At recovery a buoy hangs on two sling legs. Each pulls its lug with up to 16.5 kN, snatch included, tilted 30 degrees outward and about 4 degrees sideways. The slings' 3.25 t shackles have 19 mm pins and 27 mm jaws.

The lug is an upright plate, parallel to the y-axis and centred 155 mm from it. From the cylinder's axis, with z = 0 on the foot plate below:
- the cylinder wall has a radius of 350 mm;
- the foot plate is 20 mm thick and runs under the lug to y = 530 mm, as a tongue 50 mm wide beyond the flange's rim;
- a flange of 440 mm radius covers it at z = 79 mm;
- a 5 mm skirt, 40 mm deep, hangs from the flange's rim and ends against the lug on both sides.

The pin's centre is at y = 510, z = 32 mm, so that the sling clears a guard ring. All neighbours are 5052 aluminium and are joined to it for good. Salt spray; 60 a year.

The lug has to bring 16.5 kN from a pin outside the flange back to the cylinder. I cut it by laser from 20 mm 5052 plate, which welds to all its neighbours and leaves 7 mm of play in the shackle's jaw.

It fills the full 79 mm between foot and flange, so it can be welded along both. Beyond the flange's rim it slopes down to a round eye of 32 mm radius.

Its root is bevelled by 26 degrees to lie on the round wall. Cut square, it would touch the wall only at the edge nearer the y-axis and gape by 10 mm at the other, too wide for a fillet weld. So the laser leaves the plate 10 mm longer at the root, and the bevel is then milled, on opposite faces for the left and right lugs. It is flat, and leaves less than 0.2 mm to the wall at either edge.

The hole is 22 mm for the 19 mm pin, drilled because a laser's edge is a poor bearing. On each side 21 mm of plate remains: 16,500 / (2 × 21 × 20) = 20 MPa.

The flange ends 98 mm short of the pin. The pull's vertical part, 14.3 kN, bends the plate there with 1.4 kN·m. On the 79 by 20 mm section alone that is 67 MPa, and the 1.3 kN sideways adds 24 MPa. The 8.3 kN outward adds 8 MPa. The sum of 99 MPa is too much beside a weld, where 5052 may yield at 65 MPa. The foot plate's tongue, welded under the lug, brings the upward and sideways bending down to 35 and 12 MPa, and the outward pull then adds 3 MPa at most: 50 MPa in all, which holds.

The model, in build123d, is the right lug, seen from the cylinder; the left one is its mirror image:

```python
"""Lifting lug. Welded to cylinder, flange and foot, and between the skirt's lengths.

Drawn lying flat: x runs outward from the root's shorter face, which ends at y = 319 mm in the brief's axes, y runs up from the foot plate, and z through the thickness.
This is the right lug, seen from the cylinder; the left one is its mirror image.
"""

from math import cos, radians, sin, sqrt
from build123d import *

HUB_Z = 440
CYL_D = 700
FLANGE_TOP = 557
THICK = 20
FACED = 2
EAR_TOP = FLANGE_TOP + FACED
FLANGE_Z = EAR_TOP - THICK
DECK_FOOT_TOP = HUB_Z + THICK
LIFT_X = 155
LIFT_Y = 510
LIFT_EYE_R = 32
LIFT_HOLE = 22
LIFT_ROOT = sqrt((CYL_D / 2) ** 2 - (LIFT_X - THICK / 2) ** 2)
ROOT_MID = sqrt((CYL_D / 2) ** 2 - LIFT_X ** 2)  # the wall at the middle of the plate's thickness
ROOT_EXTRA = 10  # the blank's added length, from which the bevel is milled
CUT = Mode.SUBTRACT


def polar(r, angle, z=0):
    return Vector(r * cos(radians(angle)), r * sin(radians(angle)), z)


reach, height = LIFT_Y - LIFT_ROOT, FLANGE_Z - DECK_FOOT_TOP
with BuildPart() as p:
    with BuildSketch():
        Polygon((-ROOT_EXTRA, 0), (reach, 0), Vector(reach, LIFT_EYE_R) + polar(LIFT_EYE_R, 80), (0.6 * reach, height), (-ROOT_EXTRA, height), align=None)
        with Locations((reach, LIFT_EYE_R)):
            Circle(LIFT_EYE_R)
            Circle(LIFT_HOLE / 2, mode=CUT)
    extrude(amount=THICK)
    split(bisect_by=Plane((ROOT_MID - LIFT_ROOT, 0, THICK / 2), z_dir=(ROOT_MID, 0, LIFT_X)))  # the bevel, square to the cylinder's radius

result = p.part
```
